One end of a substation has no door and no air inlet. Behind it is the corridor where crews work. Two equal panels side by side close this end; the part wanted is the outer skin of a panel.

- The opening is 2620 mm wide and 1947 mm high. Leave joints of 4 mm at the sides and between the panels, 5 mm below and 7 mm above.
- The outer face is flush with the building's walls. The frame's posts stand 40 mm behind that face: one behind each panel's outer edge and one behind its middle, but none behind the joint between the panels.
- An inner tray, 1301 x 1932 mm outside, is welded to the posts. Its edges reach forward to 16 mm behind the outer face, and the skin must lap them by at least 10 mm.
- A stone wool slab, 1144 x 1800 x 30 mm, is glued to the back of the skin.
- Sun, rain and wind.
- 400 a year.

The skin has to be flat, stiff and closed, and must slip over the inner tray. I make it a shallow tray itself: 1304 x 1935 mm outside, with a 28 mm flange folded back on all four sides.

The flanges do two jobs. They stiffen the edges of a sheet that would otherwise be slack at this size, and they lap the inner tray by 12 mm, where the two are welded into a box. With 1.5 mm sheet the inside measures 1301 x 1932 mm. An inner tray of just that size outside would leave no play, and the folded sizes of each tray vary by about 0.5 mm. The skin can't grow, as the joints round it are fixed, so I ask the inner tray's designer to make that tray 1 mm smaller each way, 1300 x 1931 mm. The skin then slips over it, and the trays still locate each other.

The face has no holes or louvres, as no air is wanted here, and the wool is glued on, so no fastener comes through to the weather.

The panels alone don't close the end. No post stands behind the 4 mm joint between them, so rain and wind would pass straight through it into the corridor. I therefore ask the frame's designer for a strip of the same sheet, 40 mm wide and 1870 mm high, behind the joint, between the frame's sill and header, and welded to both inner trays before coating. The folds also leave a 4.5 mm square open at each corner of the skin, where rain would reach the wool. The upper two are filled with sealant after coating, from the face back to the frame; the lower two stay open as drains. The model below shows the skin alone, without the sealant.

Galvanised DX51D is laser cut and folded at 3 mm inside radius. Cut edges are broken by hand brush so that the coating holds on them, and the panel is powder coated after welding.

The part in OpenSCAD (millimetres):

```openscad
// Wide end panel: y = 0 on its outer face, y inward, z = 0 on the ground.

$fn = 96;

SKIN_T = 1.5;
BEND_RADIUS = 3;
LEAF = 650;
GAP = 4;
SKIN_DEPTH = 28;
LEAF_Z = [160, 2095];
WIDE_PANEL = 2 * LEAF + GAP;

// A bent strip's profile: its web on y = 0 from low to high, a flange up at each end.
module bent(low, high, depth, t, radius) {
    reach = radius + t;
    intersection() {
        translate([low, 0]) square([high - low, depth]);
        difference() {
            offset(r = reach) bend_centres(low, high, depth, reach);
            offset(r = radius) bend_centres(low, high, depth, reach);
        }
    }
}

// The area between the bends' centres, open past the flanges' tips.
module bend_centres(low, high, depth, reach) {
    translate([low + reach, reach])
        square([high - low - 2 * reach, depth]);
}

// A folded tray: its web on y = 0, a flange on each side round it, the corners left open.
module tray(width, depth, z, t, radius = BEND_RADIUS) {
    corner = radius + t;

    // Web with the flanges at the sides
    translate([0, 0, z[0] + corner])
        linear_extrude(height = z[1] - z[0] - 2 * corner)
            bent(-width / 2, width / 2, depth, t, radius);

    // Web with the flanges at the bottom and top
    rotate([0, -90, 0])
        linear_extrude(height = width - 2 * corner, center = true)
            bent(z[0], z[1], depth, t, radius);
}

// The upper two corners are filled with sealant after coating; the lower two are drains.
tray(WIDE_PANEL, SKIN_DEPTH, LEAF_Z, SKIN_T);
```
